A safety encoder has to read the true steering angle of the drive wheel, directly off the steering ring gear. Please design the gear on its shaft.

The ring has 96 teeth, module 2.5, 20 degrees, thinned by 0.15 mm for play, and its teeth run from z = 290 to 315 above the floor. The encoder's axis is parallel, 147.5 from the ring's. The encoder hangs its shaft down through a 31.75 hole in a plate whose underside is at z = 318. The shaft is 10 mm with a 3 x 3 x 18 key, has its shoulder at z = 327 and ends at 302.5, with an M4 thread in the end for a screw and a 16 mm washer.

There's no load but the encoder's own friction, at 60 rpm at most. Half a degree of steering is accurate enough. Greased, indoors; 300 a year.

The centre distance settles the teeth: 2 × 147.5 / 2.5 = 118 in all, less 96 leaves 22. That makes a 55 mm pitch circle and 60 over the tips, too big for the plate's hole, so the teeth must stay below z = 318 while the shaft's shoulder is at 327.

Hence two diameters. The toothed part is 12 wide, at z = 302 to 314, wholly within the ring's face. A 22 mm hub carries on up through the hole to the shoulder, 25 long in all, which also gives the 18 mm key its full length. The end screw clamps it there.

I thin these teeth by 0.15 as well. The 0.3 mm of play at the ring's 120 mm radius is 0.14 degrees. C45 is turned, reamed to 10, hobbed and broached for the key. With no load on the flanks it needs no hardening.

The keyway's floor corners have a radius of 0.16 at most. The key's top is only 0.2 from the floor and its edges may be broken by as little as 0.16, so on a 0.5 radius they could bind by 0.02 a side. A radius of 0.16 starts 0.04 beyond the key's top, so the key can't touch it.

The model, in CadQuery:

```python
"""Encoder pinion. Reads the ring gear itself, so that a fault in the steering's drive shows.

z runs up from the lower face of the teeth, which is 302 above the floor.
"""

import math
import cadquery as cq

MODULE = 2.5
PINION_TEETH = 22
BACKLASH = 0.15
PINION_FILLET = 1
KEYWAY_R = 0.16  # at most: it stays within the 0.2 over the key
# DIN 6885 A: the shaft, its key's width, and the depth of the hub's keyway
ANGLE_KEY_D = 10
ANGLE_KEY_W = 3
ANGLE_KEY_HUB = 1.4
ANGLE_PINION_W = 12
ANGLE_PINION_L = 25
ANGLE_HUB_D = 22


def cos(degrees):
    return math.cos(math.radians(degrees))


def gear_outline(teeth):
    """Involute teeth at 20 degrees, one of them on +x."""
    pitch = MODULE * teeth / 2
    base, tip, root = pitch * cos(20), pitch + MODULE, pitch - 1.25 * MODULE
    involute = lambda r: math.sqrt(max((r / base) ** 2 - 1, 0)) - math.acos(min(base / r, 1))
    half = lambda r: (math.pi * MODULE / 2 - BACKLASH) / (2 * pitch) + involute(pitch) - involute(max(r, base))
    polar = lambda r, a: (r * math.cos(a), r * math.sin(a))
    start, step = max(base, root), 2 * math.pi / teeth
    radii = [start + (tip - start) * f for f in (0, 0.1, 0.3, 0.6, 1)]
    outline = cq.Workplane("XY").moveTo(*polar(root, -half(root)))
    for a in (k * step for k in range(teeth)):
        if root < base:
            outline = outline.lineTo(*polar(base, a - half(base)))
        outline = (
            outline
            .spline([polar(r, a - half(r)) for r in radii[1:]], includeCurrent=True)
            .threePointArc(polar(tip, a), polar(tip, a + half(tip)))
            .spline([polar(r, a + half(r)) for r in radii[-2::-1]], includeCurrent=True)
        )
        if root < base:
            outline = outline.lineTo(*polar(root, a + half(base)))
        outline = outline.threePointArc(polar(root, a + step / 2), polar(root, a + step - half(root)))
    return outline.close()


width = ANGLE_PINION_W
length = ANGLE_PINION_L
hub_d = ANGLE_HUB_D
d = ANGLE_KEY_D

# Teeth and hub
pinion = (
    gear_outline(PINION_TEETH)
    .extrude(width)
    .faces(">Z")
    .workplane()
    .circle(hub_d / 2)
    .extrude(length - width)
)
hub_foot = cq.selectors.BoxSelector(
    (-hub_d / 2 - 1, -hub_d / 2 - 1, width - 0.1),
    (hub_d / 2 + 1, hub_d / 2 + 1, width + 0.1),
    boundingbox=True,
)
pinion = pinion.edges(hub_foot).fillet(PINION_FILLET)
pinion = pinion.faces(">Z").edges().chamfer(1)

# Bore, chamfered at both ends
pinion = pinion.faces(">Z").workplane().hole(d)
pinion = pinion.faces("<Z or >Z").edges(cq.selectors.RadiusNthSelector(0)).chamfer(0.5)

# Keyway
keyway = (
    cq.Workplane("XY")
    .box(d / 2 + ANGLE_KEY_HUB, ANGLE_KEY_W, length, centered=(False, True, False))
    .edges("|Z")
    .fillet(KEYWAY_R)
)

result = pinion.cut(keyway)
```
